Background: a thumb-operated latch on a rack rail has to snap shut by itself. Datum: x from the rail's end plate, y from its outer face, z from mid-height; mm.

- Pivot pin: 4 across, upright at x 11, y 12.
- The fixed head's sheet, from y 0 to 1.2, has a window from x 10 to 24.5, z ±10.75. A notch in the window's edge ends at x 7.7, z 3.2.
- The hook's base offers an edge at x 14.3, y −1.8 to −0.3. Opening the latch by 14° moves it toward the notch.
- The hook's sides leave z ±9 free.
- A screw tip, 5 across, may reach x 8 at z 0, y 8.5.
- The thumb presses 7 from the pin; 25 N at most when fully open, and a firm closing force at rest.
- Indoors, a few hundred operations.
- 100,000 a year.

A torsion coil on the pin needs no seat of its own. I wind 1 mm stainless 301 wire to a mean diameter of 5.6 mm; the 4.6 mm bore keeps clear of the pin as the coil tightens.

Both legs run outward side by side, one into the notch and one against the hook's base, and push them apart. The coil starts at z 3.2, just above the screw, and climbs to about z 8.

The coil has 4.5 turns, and the two legs, each about 12 mm long, bend like another 24/(3π × 5.6) = 0.45. The rate is 193,000/(64 × 5.6 × 4.95) = 109 N·mm per radian, or 1.9 per degree. Fitted with 30° of preload it closes the latch with 57 N·mm. At 14° of opening it gives 84 N·mm, which the thumb feels as 12 N.

The hand of the coil is chosen so that opening the latch winds it tighter. A wire former makes leg, coil and leg in one run. The program draws the spring as fitted, with parallel legs; the former must leave them spread 30° apart, or there is no preload.

The part in CadQuery (millimetres):

```python
"""Latch spring, drawn as fitted; when free, its legs are spread 30 degrees apart. Wound so that the thumb closes it. Its legs spread between the head's window and the hook's base."""

import cadquery as cq

PIVOT_X, PIVOT_Y = PIVOT = (11, 12)
WIRE = 1
COIL_R = 2.8
COIL_PITCH = 1.1
COILS = 4.5
SPRING_FOOT = (PIVOT_X - COIL_R, -0.5, 3.2)  # tip of the leg that lies in a notch of the head, above the rack screw
SPRING_HAND = (PIVOT_X + COIL_R, -1.5, SPRING_FOOT[2] + COILS * COIL_PITCH)  # tip of the leg on the hook's base

coil = (
    cq.Wire.makeHelix(COIL_PITCH, COILS * COIL_PITCH, COIL_R, lefthand=True)
    .moved(cq.Location(cq.Vector(*PIVOT, SPRING_FOOT[2]), cq.Vector(0, 0, 1), 180))
    .Edges()[0]
)
path = cq.Wire.assembleEdges(
    [
        cq.Edge.makeLine(cq.Vector(*SPRING_FOOT), coil.startPoint()),
        coil,
        cq.Edge.makeLine(coil.endPoint(), cq.Vector(*SPRING_HAND)),
    ]
)

result = (
    cq.Workplane("ZX", origin=SPRING_FOOT)
    .circle(WIRE / 2)
    .sweep(path, transition="transformed")
)
```
